Datum: plate centre, x to the tail.
- Lid of a drone's electronics bay. Four posts carry it at (±46.25, ±14.25), with M3 screws from above.
- A camera cage sits on the front. It shares the front post screws and has two more M3 screws at (-5, ±13.5), which need threads here; there is no reaching in from below.
- The camera throws 12 N forward or sideways, 29 mm above the plate.
- A 100 g battery is strapped on behind the cage; its lead and plug, up to 14 mm across, pass down into the bay.
- Rubber sleeves push up at each post with about 50 N.
- Duct lips on both sides leave 37 mm of width.
- Keep it light and cheap: 300 a year.

The threads settle the material. Press nuts fitted from below give full M3 threads in thin sheet, and 6061-T6 is soft enough to take them. Their shanks run up to 4.22 mm, too much for a 4.2 mm hole, so the two holes are 4.25 mm, +0.08/-0. The nuts also ask for 4.8 mm from their axes to the plate's edge. Straight sides would leave 4.5 mm and could bulge as the nuts are pressed in, so the sides swell by 0.3 mm round them.

A forward throw pulls up on the rear cage screws with 12 × 29 / 41.25 = 8.4 N. Between posts 92.5 mm apart this bends the plate by about 190 N mm. The narrowest section there, some 17 mm of metal beside the nuts, sees about 30 MPa at 1.5 mm thickness, well within the alloy.

The plate is 36 mm wide, and 36.6 mm at the nuts, which still passes between the duct lips. The sleeves' push lands right at the post screws and does not bend it. A 16.5 mm round opening passes the battery's plug. Left sharp, its rims could cut the lead's insulation against bare metal, so both are broken by 0.4 mm, by hand after routing. Two windows under the cage and triangular cut-outs round the opening remove weight. Everything is routed from one side in one set-up, outline last.

CAD program (build123d, mm):

```python
"""Top plate."""

from math import cos, radians, sin, sqrt, tan
from build123d import *

POST_PITCH_X, POST_PITCH_Y = 92.5, 28.5
POST_X, POST_Y = POST_PITCH_X / 2, POST_PITCH_Y / 2
CAGE_SCREW_X, CAGE_SCREW_Y = -5, 13.5
M3_CLEAR = 3.2
TOP_T = 1.5
EAR_R = 3.75
TOP_HALF_W = POST_Y + EAR_R
NOSE_R = 18
TAIL_ANGLE, TAIL_R = 20, 10
LEAD_HOLE_X, LEAD_HOLE_D = 19.5, 16.5  # for the battery's lead
LEAD_HOLE_CHAMFER = 0.4  # on both faces, to spare the lead's insulation
END_CUTOUT = ((17, 0), (26, -6.5), (26, 6.5))
SIDE_CUTOUT = ((9.5, 13), (15.5, 4), (21.5, 8.5))
CUTOUT_R = 0.6
WINDOW_X, WINDOW_Y, WINDOW_L, WINDOW_W, WINDOW_R = -27.5, 7, 19, 10.5, 2.5  # two, under the camera cage
NUT_HOLE_D = 4.25  # +0.08/-0, for the press nuts' shanks of up to 4.22
NUT_EDGE, SWELL_R = 4.8, 3  # from a press nut's axis to the plate's edge, which swells there
SIDES = (-1, 1)
POSTS = [(sx * POST_X, sy * POST_Y) for sx in SIDES for sy in SIDES]
CAGE_SCREWS = [(CAGE_SCREW_X, s * CAGE_SCREW_Y) for s in SIDES]
WINDOWS = [(WINDOW_X, s * WINDOW_Y) for s in SIDES]


def polar(radius, angle):
    return radius * cos(radians(angle)), radius * sin(radians(angle))


def forked_nose(end_x):
    """The plan that top plate and cage share: two ears round the front screws, a hollow between, straight sides back to end_x."""
    ear = Vector(-POST_X, POST_Y)
    centre = Vector(-POST_X - sqrt((NOSE_R + EAR_R) ** 2 - POST_Y**2), 0)
    touch = ear + (centre - ear).normalized() * EAR_R
    with BuildSketch(mode=Mode.PRIVATE) as plan:
        with BuildLine():
            side = Polyline((end_x, 0), (end_x, TOP_HALF_W), (-POST_X, TOP_HALF_W))
            RadiusArc(side @ 1, touch, -EAR_R)
            RadiusArc(touch, (centre.X + NOSE_R, 0), NOSE_R)
            mirror(about=Plane.XZ)
        make_face()
    return plan.sketch


shoulder = Vector(POST_X, POST_Y) + Vector(*polar(EAR_R, TAIL_ANGLE))
tip_x = shoulder.X + shoulder.Y * tan(radians(TAIL_ANGLE))
nose = forked_nose(POST_X)
with BuildPart() as plate:
    with BuildSketch() as outline:
        add(nose)
        with BuildLine():
            Polyline((POST_X, 0), (POST_X, TOP_HALF_W))
            RadiusArc((POST_X, TOP_HALF_W), shoulder, EAR_R)
            Line(shoulder, (tip_x, 0))
            mirror(about=Plane.XZ)
        make_face()
        fillet(outline.vertices().sort_by(Axis.X)[-1], TAIL_R)
        # The sides swell round the press nuts
        with Locations(*CAGE_SCREWS):
            Circle(NUT_EDGE)
        fillet(outline.vertices().filter_by(lambda v: abs(v.X - CAGE_SCREW_X) < NUT_EDGE), SWELL_R)
    extrude(amount=TOP_T)
    with BuildSketch(Plane.XY.shift_origin((LEAD_HOLE_X, 0, 0))) as cutouts:
        Polygon(*END_CUTOUT, align=None)
        Polygon(*SIDE_CUTOUT, align=None)
        fillet(cutouts.vertices(), CUTOUT_R)
        mirror(about=Plane.XZ)
        mirror(about=Plane.YZ)
        Circle(LEAD_HOLE_D / 2)
    extrude(amount=TOP_T, mode=Mode.SUBTRACT)
    with BuildSketch():
        with Locations(*WINDOWS):
            RectangleRounded(WINDOW_L, WINDOW_W, WINDOW_R)
    extrude(amount=TOP_T, mode=Mode.SUBTRACT)
    with Locations(*POSTS):
        Hole(M3_CLEAR / 2)
    with Locations(*CAGE_SCREWS):
        Hole(NUT_HOLE_D / 2)
    # Both rims of the opening for the lead
    lead_rims = plate.edges().filter_by(GeomType.CIRCLE).filter_by(lambda e: abs(e.radius - LEAD_HOLE_D / 2) < 0.01)
    chamfer(lead_rims, LEAD_HOLE_CHAMFER)

result = plate.part
```
